A lashing pin sticks out of a cart's side, and this part holds its root. The datum is the point where the pin's axis crosses the inner face of the 3 mm side sheet. From there the pin's 23.7 mm spigot runs 78 mm inward, level. A steel ledge lies 25 mm above the axis and reaches 87 mm inward from the sheet; it is the only structure nearby. Straps pull with up to 10 kN in any direction across the pin, 27 mm outside the datum. The cart rides on open lorries at times. At four to a cart, 240 are made a year.

The pull has to pass from a round pin into a flat ledge, so a plain block with one hole will do. It is sawn from S235 flat bar, drilled, and welded under the ledge.

It is 50 mm high, which puts the 24 mm hole in its middle, 25 mm below the ledge, with 13 mm of steel above and below. The 60 mm width leaves 18 mm on each side.

Depth counts most, because the strap levers the spigot in its hole. At 70 mm deep, 10 kN at 27 mm outside gives an edge pressure of about 6 + 32 = 38 MPa, which is low for S235. The spigot then sticks out 8 mm at the back, where it can be welded all round.

The model, in build123d:

```python
"""Pin block. It is welded under the ledge; the outer face lies on z = 0, against the side sheet, and y points up."""

from build123d import *

LOW = (Align.CENTER, Align.CENTER, Align.MIN)
DECK_H = 450
DECK_T = 8
UNDER = DECK_H - DECK_T
BAND = 80
LEDGE_T = 8
BAND_Z = UNDER - BAND
SKIRT_TOP = BAND_Z - LEDGE_T
PIN_Z = 329
PIN_SPIGOT = 24
PIN_BLOCK = (60, 2 * (SKIRT_TOP - PIN_Z), 70)  # wide, high, deep


def drill(points, d, depth, plane=Plane.XY):
    """Holes in the piece being built, from a plane along its normal."""
    with Locations(plane), Locations(*points):
        Cylinder(d / 2, depth, align=LOW, mode=Mode.SUBTRACT)


def block(w, l, h, x=0, y=0, z=0, mode=Mode.ADD):
    with Locations((x, y, z)):
        Box(w, l, h, align=LOW, mode=mode)


w, h, depth = PIN_BLOCK
with BuildPart() as part:
    block(w, h, depth, z=-depth)
    drill([(0, 0)], PIN_SPIGOT, depth, Plane.XY.offset(-depth))

result = part.part
```
